A small mobile robot has a box-shaped body that holds its battery and air supply. This part is one of the long horizontal edges of that box.

- It fits between two 20 mm square uprights whose facing sides are 450 mm apart.
- One M5 screw comes out of each upright on the rail's centreline and enters it by up to 11 mm.
- A 1.5 mm panel closes the side; its edge must go 4.5 mm into the rail.
- Floor, brackets, circuit boards and wheel supports are screwed to the other faces with M3 to M5 screws. Their places along the rail may shift during the season.
- Each wheel support brings up to 100 N.
- Hand tools only at assembly; dry indoor use.
- Four are needed a year.

Fixings on several faces, at places that may move, call for a bar with a slot along every side. I take 20 x 20 mm slotted profile in 6063-T6, the same width as the uprights, so the faces lie flush. Hammer nuts in the 6.2 mm slots take the M3 to M5 screws anywhere, and no hole has to be drilled for them.

The panel's edge lies in one slot, which is about 6 mm deep and so leaves room behind the 4.5 mm that enters. The slot is 4.7 mm wider than the panel is thick, so a bought panel gasket for slot 6 fills the rest and holds the panel against the outer lip.

The bar is sawn to 450 mm. Its core hole is tapped M5 for 13 mm at both ends, which takes 11 mm of screw with a little to spare. Nothing else is machined. Plain square tube would be simpler, but would need inserts for the ends and a drilled hole for every fixing.

CAD program (CadQuery, mm):

```python
"""Side rail, drawn upright: its length runs along z, from one end at z = 0."""

import cadquery as cq

PITCH = 0.8
END_THREAD = 13  # depth of the tapped ends
size, opening, lip, room, web, core_width, thread, corner = 20, 6.2, 1.5, 12, 1, 7.8, 5, 1
BAR = size
BOX_L = 490
SIDE_RAIL_L = BOX_L - 2 * BAR
core_size = thread - PITCH

half, core = size / 2, core_width / 2
flank = [
    (opening / 2, half),
    (opening / 2, half - lip),
    (room / 2, half - lip),
    (room / 2, room / 2 + web),
    (core - web, core),
]
slot = cq.Workplane("XY").polyline([(-u, v) for u, v in flank] + flank[::-1]).close().extrude(SIDE_RAIL_L)

bar = (
    cq.Workplane("XY")
    .rect(size, size)
    .extrude(SIDE_RAIL_L)
    .edges("|Z")
    .fillet(corner)
)
for turn in (0, 90, 180, 270):
    bar = bar.cut(slot.rotate((0, 0, 0), (0, 0, 1), turn))

bar = (
    bar.cut(cq.Workplane("XY").circle(core_size / 2).extrude(SIDE_RAIL_L))
    .cut(cq.Workplane("XY").circle(thread / 2).extrude(END_THREAD))
    .cut(cq.Workplane("XY", origin=(0, 0, SIDE_RAIL_L)).circle(thread / 2).extrude(-END_THREAD))
)

result = bar
```
